Closing a small gearbox against dust and hair, this lid sits on the rim of a case 9.8 mm above the case's floor, with a neighbouring wheel box 12.1 mm above the floor. From the output axis (rearward, up), the rim follows rounds of 9.2 mm radius about the output gear, 11.4 mm about an idler at (−5.8, 14.5), 14.3 mm about a reduction gear at (−12.1, 25.4) and 12.6 mm about the motor at (−26.8, 28.5); the output gear needs a fixed 2 mm pin in its bore, the reduction gear's 2 mm pin ends 11.4 mm above the floor and wants support, and the idler, whose top is at 4.9 mm, must stay on its short pin although the reduction gear's 24.7 mm wheel passes over that pin at 5.4 to 9.4 mm. Screws of 2.2 mm come through the floor at (−16.5, 42), (−26.5, 10.5) and (7, 24.5), and 50,000 lids a year are wanted.

The wheel box leaves 2.3 mm above the rim, so the lid is a flat plate 1.8 mm thick that follows the case's outline. The loads on it are small, and ABS does.

The idler is the awkward gear. The large wheel sweeps over its pin, so nothing can come straight down on it. A 3.4 mm post stands 2 mm further from the wheel instead, passes it with about 0.6 mm to spare, and ends 0.2 mm above the idler.

The output gear's steel pin is pressed into a 1.98 mm hole. The reduction gear's pin goes into a 2.05 mm hole, so it is held at both ends and still slips in when the lid is fitted. Low bosses round both holes are the thrust faces.

Three posts, 4.6 mm thick, reach down to the case's floor and take the screws that come from there. The lid's outside has no screw heads, which the gap to the wheel box needs.

CAD program (CadQuery, mm):

```python
"""Roller gear lid. x is rearward and y is up, with the output axis (ROLLER_AT) at (9.5, 19.5); z rises from the case's floor, at 85.6, toward the wheel box."""

from math import atan2, cos, degrees, dist, radians, sin, tan
import cadquery as cq

DRAFT = 0.6
SMALL_PILOT = 1.8
SHIFT = 0.35
FACE = 4
STACK = 9
GEAR_PIN = 2
PRESS = 0.02  # of a steel pin or shaft in a moulding
PINION = (0.5, 12, SHIFT)
FIRST = ((0.5, 48, -SHIFT), (0.6, 12, SHIFT))
IDLER = (0.6, 30, -SHIFT)
SOCKET_GEAR = (0.6, 22, SHIFT)
ROLLER_AT = (9.5, 19.5)
DRIVE_FLOOR = 85.6
DRIVE_RIM = 95.4
DRIVE_OUT = 97.2
DRIVE_GEAR_X = 86
DRIVE_LID_SCREWS = [(-7, 61.5), (-17, 30), (16.5, 44)]


def toward(point, length, angle):
    return (point[0] + length * cos(radians(angle)), point[1] + length * sin(radians(angle)))


def bearing(a, b):
    return degrees(atan2(b[1] - a[1], b[0] - a[0]))


def centres(a, b):
    return a[0] * (a[1] + b[1]) / 2


def tip_radius(gear):
    return gear[0] * (gear[1] / 2 + 1 + gear[2])


IDLER_AT = toward(ROLLER_AT, centres(IDLER, SOCKET_GEAR), 112)
REDUCER_AT = toward(IDLER_AT, centres(IDLER, FIRST[1]), 120)
ROLLER_MOTOR_AT = toward(REDUCER_AT, centres(PINION, FIRST[0]), 168)


def slot(a, b, width, z0, z1):
    middle = ((a[0] + b[0]) / 2, (a[1] + b[1]) / 2, z0)
    return cq.Workplane("XY", origin=middle).slot2D(dist(a, b) + width, width, bearing(a, b)).extrude(z1 - z0)


def rod(at, diameter, z0, z1):
    return cq.Workplane("XY", origin=(*at, z0)).circle(diameter / 2).extrude(z1 - z0)


def post(at, diameter, z0, z1, draft=DRAFT):
    """A round boss or core pin that narrows from z0 to z1."""
    height = abs(z1 - z0)
    cone = cq.Solid.makeCone(
        diameter / 2,
        diameter / 2 - height * tan(radians(draft)),
        height,
        cq.Vector(*at, z0),
        cq.Vector(0, 0, 1 if z1 > z0 else -1),
    )
    return cq.Workplane(obj=cone)


def pilot(at, diameter, mouth, bottom):
    """The cored hole for a tapping screw."""
    lead = 0.3 if bottom > mouth else -0.3
    end = diameter / 2 - abs(bottom - mouth) * tan(radians(DRAFT))
    return (
        cq.Workplane("XZ", origin=(*at, 0))
        .polyline([(0, mouth), (diameter / 2 + 0.3, mouth), (diameter / 2, mouth + lead), (end, bottom), (0, bottom)])
        .close()
        .revolve(360, (0, 0, 0), (0, 1, 0))
    )


DRIVE_LOBES = [(ROLLER_AT, tip_radius(SOCKET_GEAR) + 0.4), (IDLER_AT, tip_radius(IDLER) + 0.6), (REDUCER_AT, tip_radius(FIRST[0]) + 0.6), (ROLLER_MOTOR_AT, 11.2)]

lid = cq.Workplane("XY")
for at, radius in DRIVE_LOBES:
    lid = lid.union(rod(at, 2 * (radius + 1.4), DRIVE_RIM, DRIVE_OUT))
for at, gear in zip(DRIVE_LID_SCREWS, (REDUCER_AT, ROLLER_MOTOR_AT, REDUCER_AT)):
    lid = lid.union(slot(at, gear, 5.2, DRIVE_RIM, DRIVE_OUT))

for at in DRIVE_LID_SCREWS:
    lid = lid.union(post(at, 4.6, DRIVE_RIM, DRIVE_FLOOR))
for at in (ROLLER_AT, REDUCER_AT):
    lid = lid.union(rod(at, 5, DRIVE_GEAR_X + STACK + 0.1, DRIVE_RIM))
lid = lid.union(post(toward(IDLER_AT, 2, bearing(REDUCER_AT, IDLER_AT)), 3.4, DRIVE_RIM, DRIVE_GEAR_X + FACE + 0.7))  # keeps the idler on its pin

for at in DRIVE_LID_SCREWS:
    lid = lid.cut(pilot(at, SMALL_PILOT, DRIVE_FLOOR, DRIVE_RIM))
for at, play in ((ROLLER_AT, -PRESS), (REDUCER_AT, 0.05)):
    lid = lid.cut(rod(at, GEAR_PIN + play, DRIVE_FLOOR, DRIVE_OUT))

result = lid
```
